- Purpose: to hold the fixed axle of a track's front idler in the square tube that slides to tension the track.
- The tube is 60 mm wide with 4 mm walls. It has a 38.2 mm hole through both side walls, on one axis.
- The axle is ground to 25 mm. A spacer ring, 25 x 30 mm, sits on it at each side, and nuts at the axle's ends clamp rings and boss together.
- Datum: the tube's mid-plane. The rings' inner faces must lie 40 mm to each side, since they place the two idler discs.
- Load: 9.4 kN across the axle at the drive's peak, shared by both discs.
- 120 a year; mud and water all round.

The boss must turn two thin tube walls into one long, true seat for the axle, and set the discs' spacing by its length.

It is turned from thick-walled S355 tube, which welds well. It measures 38 mm outside, 25 mm in the bore and 80 mm long, so its end faces are the two stops for the spacer rings. The 6.5 mm wall leaves plenty of metal behind the weld.

The tube is only 60 mm wide, so the boss stands out 10 mm at each side. A 42 mm collar, 10 mm long, makes that certain: pushed in until the collar meets the tube, the boss is centred without measuring. A 1 mm chamfer at the other end leads it through both holes, with 0.1 mm of clearance all round.

Welding pulls a bore out of true, so the 25 mm size is reamed afterwards.

The part in CadQuery (millimetres):

```python
"""Idler boss. Its collar stops against the slide, which centres it. z = 0 is the plain end; the tube's mid-plane lies at z = 40."""

import cadquery as cq

BEAM_TUBE = (80, 60, 4, 6)  # w, h, wall, r
SLIDE_TUBE = (60, 60, 4, 8)  # w, h, wall, r; its seam lies underneath
WHEEL_BEARING = (25, 52, 20.6)  # 3205-2RS: bore, outside, width
BOSS_D = 38
BOSS_L = BEAM_TUBE[0]
BOSS_COLLAR_D = 42
AXLE_BORE = WHEEL_BEARING[0]


def turned(*outline):
    """A body of revolution about z, from its (radius, z) corners."""
    return cq.Workplane("XZ").polyline(outline).close().revolve(360, (0, 0), (0, 1))


BOSS_COLLAR_AT = (BOSS_L + SLIDE_TUBE[0]) / 2

bore, r, collar = AXLE_BORE / 2, BOSS_D / 2, BOSS_COLLAR_D / 2

result = turned((bore, 0), (r - 1, 0), (r, 1), (r, BOSS_COLLAR_AT), (collar, BOSS_COLLAR_AT), (collar, BOSS_L), (bore, BOSS_L))
```
